Until the cable connectors are fitted, the two open high-voltage wells on a street transformer need a cover against dust and splashed water, pushed on and pulled off by hand; it doesn't count as electrical insulation. The cover fits a smooth epoxy neck, 60 mm across at its mouth and widening evenly to 62 mm at 30 mm behind it, with the mouth's edge rounded by 1.5 mm. Next to the neck a steel clamp begins 25 mm behind the mouth, nuts round it leave 94 mm clear across, and 2,400 covers are needed a year.

A cover that holds by its own stretch needs no fastener, so I mould it in soft TPE.

The bore widens from 59.4 mm at the crown to 60.8 mm at the rim. That is the neck's own taper, about 0.6 mm tighter, so the skirt touches along most of its length. Near the rim a small bead narrows the bore to 60.0 mm. The neck measures 61.3 mm there, so the bead is stretched by 1.3 / 60 = 2.2% and grips hardest where dirt would enter. The same softness lets the bead slip off a plain mould core.

The skirt is 21 mm long and ends 4 mm short of the clamp, so the crown can seat on the mouth. Crown and skirt are about 2 mm thick, and the outer corner is rounded by 3 mm.

The model, in build123d:

```python
"""Dust cap."""

from build123d import *

CAP_WALL, CAP_SKIRT, CAP_BORE, CAP_BEAD = 2, 21, (59.4, 60.8), (0.4, 3)  # soft dust cap; its bore at the crown and at the rim; its gripping bead: height, width


def half_section(*points):
    """A turned piece's outline as (radius, z)."""
    with BuildSketch(Plane.XZ) as section:
        Polygon(*points, align=None)
    return section.sketch


(crown, rim), (bead_h, bead_w) = (d / 2 for d in CAP_BORE), CAP_BEAD
with BuildPart() as cap:
    revolve(half_section((0, 0), (crown, 0), (rim - 0.1, bead_w - CAP_SKIRT), (rim - bead_h, bead_w / 2 - CAP_SKIRT), (rim, -CAP_SKIRT),
                         (rim + CAP_WALL, -CAP_SKIRT), (crown + CAP_WALL - 0.05, CAP_WALL), (0, CAP_WALL)), Axis.Z)
    fillet(cap.edges().filter_by(GeomType.CIRCLE).sort_by(Axis.Z)[-2], CAP_WALL / 2)
    fillet(cap.edges().filter_by(GeomType.CIRCLE).sort_by(Axis.Z)[-1], 1.5 * CAP_WALL)

result = cap.part
```
